This part is the spine of a powered walking frame worn by a patient. It ties the pelvis beam to the electronics case, handles and trunk straps. Positions are from the beam's centre (to the wearer's left, up), in mm.

- Beam behind: eight M6 at ±30 and ±105, 18 above and below.
- Two handles behind: M6 at ±15 and ±125, 70 below.
- Case behind, 200 wide, from 130 to 470 up: M4 at (±78, 452), (±22, 148), (±59, 142), (±85, 142), (85, 349), (85, 421).
- Straps: pairs of M4, 18 apart vertically, centred at (±64, 502), (±158, −4), (±92, 90).
- A 4 mm cord at (±38, 518) hangs the 27 kg machine.
- The front lies against the wearer's pads: no M6 head may stand out.
- Load: 400 N forward at the upper straps.
- Low mass matters. 100 a year, indoors.

Everything bolts to one plane, so a flat plate does the job. I laser-cut it from 6.35 mm 7075-T6, then countersink the M6 holes from the front and tap the M4 holes straight into the plate. That saves nuts under the pads.

The outline follows its neighbours: 338 mm wide at the beam and outer straps, narrowing towards the shoulders. Four windows of 66 × 125 mm take out about 0.57 kg. They leave a 24 mm rib in the middle and a 20 mm bar across.

The weakest section is the windows' lower edge, 165 mm above the beam's centre. The pull acts 337 mm above it, so the moment is 135 N m. About 105 mm of width remains: 135,000 / (105 × 6.35² / 6) = 190 MPa, well below this alloy's yield. Strong isn't stiff, though: alone, the plate would bend about 55 mm at the upper straps under this pull. Even if the case behind were rigid, the free stretch between beam and case would let them move about 20 mm. The brief sets no limit; if that is too much for the wearer, 8 mm plate halves it for a quarter more mass. Windows have 15 mm corners to spread the stress. The cord passes through 7 mm holes. Cut edges are broken before anodising, as hands and webbing touch them.

The part in CadQuery (millimetres):

```python
"""Back plate. x runs to the wearer's left, y backward and z up from the floor: the beam's centre is at x = 0, z = 1020, and the plate's front at y = 135."""

import math
import cadquery as cq

LEFT, RIGHT = 1, -1
SIDE_NAME = {LEFT: "left", RIGHT: "right"}
STRAP_SCREWS = (-9, 9)
PLATE_Y, PLATE_T = 135, 6.35
BEAM_Z = 1020
BEAM_SCREWS = [(x, BEAM_Z + z) for x in (-105, -30, 30, 105) for z in (-18, 18)]
POSTS = [(-78, 1472), (78, 1472), (-22, 1168), (22, 1168)]
DUMP_AT = (85, 1405)
DUMP_SCREWS = (-36, 36)
HANDLE_Z = 950
HANDLE_X = 70
HANDLE_SPAN = 110
GROMMET_Z = 1162
CASE_CLIPS = [(side * x, GROMMET_Z) for side in SIDE_NAME for x in (59, 85)]
HANGER_X = 38
HANGER_Z = 1538
ANCHOR_X = 64
ANCHOR_Z = 1522
PLATE_TOP = 1548
RETURN_AT = (158, 1016)
WRAP_AT = (92, 1110)
CLEARANCE = {6: 6.6}
SUNK_HEAD = 2.24  # ISO 10642 head over thread diameter

# Sketched in (x, z); the plate's thickness runs along the negative normal.
front = cq.Workplane("XZ", origin=(0, PLATE_Y, 0))


def outline(*corners):
    """A closed wire on the plate's front through corners (u, v, radius)."""
    points, arcs = [cq.Vector(u, v) for u, v, _ in corners], []
    for k, (here, corner) in enumerate(zip(points, corners)):
        radius = corner[2]
        back = (points[k - 1] - here).normalized()
        on = (points[(k + 1) % len(points)] - here).normalized()
        half = math.acos(back.dot(on)) / 2
        reach = radius / math.tan(half)
        middle = here + (back + on).normalized() * (radius * (1 / math.sin(half) - 1))
        arcs.append([(p.x, p.y) for p in (here + back * reach, middle, here + on * reach)])
    path = front.moveTo(*arcs[-1][2])
    for start, middle, end in arcs:
        path = path.lineTo(*start).threePointArc(middle, end)
    return path.close()


def symmetric(*corners):
    return outline(*corners, *[(-u, v, radius) for u, v, radius in reversed(corners)])


def rect(u0, u1, v0, v1, radius):
    return outline((u0, v0, radius), (u1, v0, radius), (u1, v1, radius), (u0, v1, radius))


def handle_screws():
    return [(side * HANDLE_X + end * HANDLE_SPAN / 2, HANDLE_Z) for side in SIDE_NAME for end in (-1, 1)]


def dump_screws():
    return [(DUMP_AT[0], DUMP_AT[1] + up) for up in DUMP_SCREWS]


def strap_screws(*places):
    return [(side * x, z + up) for x, z in places for side in SIDE_NAME for up in STRAP_SCREWS]


plate = symmetric(
    (92, 913, 8), (100, 926, 8), (140, 934, 10), (140, 962, 10), (130, 996, 6),
    (169, 996, 6), (169, 1036, 6), (120, 1050, 12), (118, 1250, 200), (102, 1440, 100),
    (86, 1500, 60), (92, 1530, 12), (80, PLATE_TOP, 5), (32, PLATE_TOP, 8), (24, 1534, 5),
).extrude(-PLATE_T)

for side in SIDE_NAME:
    for z0, z1 in ((1185, 1310), (1330, 1455)):
        window = rect(*sorted((side * 12, side * 78)), z0, z1, 15)
        plate = plate.cut(window.extrude(-PLATE_T))

result = (
    plate
    .copyWorkplane(front)
    .pushPoints([(side * HANGER_X, HANGER_Z) for side in SIDE_NAME])
    .hole(7)
    .copyWorkplane(front)
    .pushPoints(BEAM_SCREWS + handle_screws())
    .cskHole(CLEARANCE[6], SUNK_HEAD * 6, 90)
    .copyWorkplane(front)
    .pushPoints(POSTS + CASE_CLIPS + dump_screws() + strap_screws((ANCHOR_X, ANCHOR_Z), RETURN_AT, WRAP_AT))
    .hole(4)
)
```
